- One of three equal jaws that grip a blind rivet's mandrel, 1.8 to 3.9 mm thick, and pull until it breaks.
- Datum: the front face of the case round them. Its bore is a cone of 12 degrees half angle, 8.26 mm wide at that face and widening rearward to 14 mm, 13.5 mm behind it, where the bore runs on straight.
- In front: a nosepiece tail with a 45 degree cone, up to 6 mm across, which pushes the jaws back and must spread their noses to a 4.4 mm opening.
- Behind: a sprung sleeve, 8.8 mm across with a 4.5 mm bore. Its end slopes back 30 degrees from square and spreads the heels. With the jaws shut its tip is 7.2 mm behind the datum.
- Load: 12 kN on the three together; about 13 kN from each jaw onto the cone.
- Filings, a little oil.
- 90,000 a year.

Teeth that bite steel wire need a hard skin, and a wedge under 13 kN needs a tough core: case-hardened 16MnCr5 at 58 HRC. With its teeth, cone and countersinks, a jaw would take many cuts; at 90,000 a year it is metal injection moulded. The teeth lie across the groove, so they leave the mould sideways.

Each jaw is a third of a cone, 11 mm long. Shut, the three leave 1.5 mm, which still grips a 1.8 mm mandrel. The groove is curved for the 4.4 mm opening, so thin mandrels bear on its middle.

Eight teeth, 0.9 mm apart and 0.3 mm deep, have their steep flanks to the rear, the way the jaw pulls. The nose has a 45 degree countersink for the nosepiece and the heel a 30 degree one for the sleeve. Both ends are spread together, so the jaw doesn't tip.

CAD program (FreeCAD, mm):

```python
"""Jaw. A third of a cone, about +x. z runs rearward from the nose, which stands 2.5 mm in front of the brief's datum when the jaws are shut. Groove and countersinks are curved for the widest opening, so that nosepiece and pusher bear on their middles; the teeth have their steep flanks to the rear."""

from math import cos, radians, sin, tan
import FreeCAD as App
import Part
from FreeCAD import Vector

NOSE_BORES = {"3.2": 2.4, "4.0": 3.0, "4.8": 3.4, "6.0": 3.7, "6.4": 4.2}  # by the size of the blind rivet: 0.2 to 0.3 over the thickest mandrel of ISO 15977 and 15983
CONE, JAWS = 12, 3  # half angle of the cone
JAW_L = 11
JAW_TIP_R = 3.6
JAW_R = 5.5
JAW_SHUT = 1.5
JAW_GAP = 0.04
JAW_LEAD, JAW_HEEL_R, JAW_CLEAR = 2, 4.5, 0.2  # the countersinks at nose and heel, and how much wider than the nosepiece the jaws open
TEETH, TOOTH_PITCH, TOOTH_DEPTH = 8, 0.9, 0.3
PUSHER_SLOPE = 30


def ray(length, angle):
    return Vector(length * cos(radians(angle)), length * sin(radians(angle)), 0)


def jaw_lift(size):
    """How far the nosepiece's tail pushes the jaws up the cone."""
    return (NOSE_BORES[size] + JAW_CLEAR - JAW_SHUT) / 2 / TAPER


TAPER = tan(radians(CONE))
SLOPE = tan(radians(PUSHER_SLOPE))


def spin(points):
    """Revolves an outline of (radius, z) points about z."""
    outline = [Vector(-r, 0, z) for r, z in points]  # on the -x side, so that the seam stays clear of the jaw
    face = Part.Face(Part.makePolygon(outline + outline[:1]))
    return face.revolve(Vector(0, 0, 0), Vector(0, 0, 1), 360)


spread = jaw_lift(max(NOSE_BORES)) * TAPER
groove, heel = JAW_SHUT / 2 + spread, JAW_HEEL_R + spread
root = groove + TOOTH_DEPTH
teeth = [p for k in range(TEETH) for p in ((groove, JAW_LEAD + k * TOOTH_PITCH), (root, JAW_LEAD + (k + 0.3) * TOOTH_PITCH))]

corners = [Vector(0, 0, 0), ray(3 * JAW_R, -180 / JAWS), ray(3 * JAW_R, 180 / JAWS), Vector(0, 0, 0)]
wedge = Part.Face(Part.makePolygon(corners)).extrude(Vector(0, 0, JAW_L))
wedge.translate(Vector(JAW_GAP / 2, 0, 0))

cutter = spin([(0, 0), (groove + JAW_LEAD, 0), *teeth, (root, JAW_L - (heel - root) * SLOPE), (heel, JAW_L), (0, JAW_L)])
cutter.translate(Vector(-spread, 0, 0))

jaw = spin([(0, 0), (JAW_TIP_R, 0), (JAW_R, (JAW_R - JAW_TIP_R) / TAPER), (JAW_R, JAW_L), (0, JAW_L)])
jaw = jaw.common(wedge).cut(cutter)

result = jaw
Part.show(result)
```
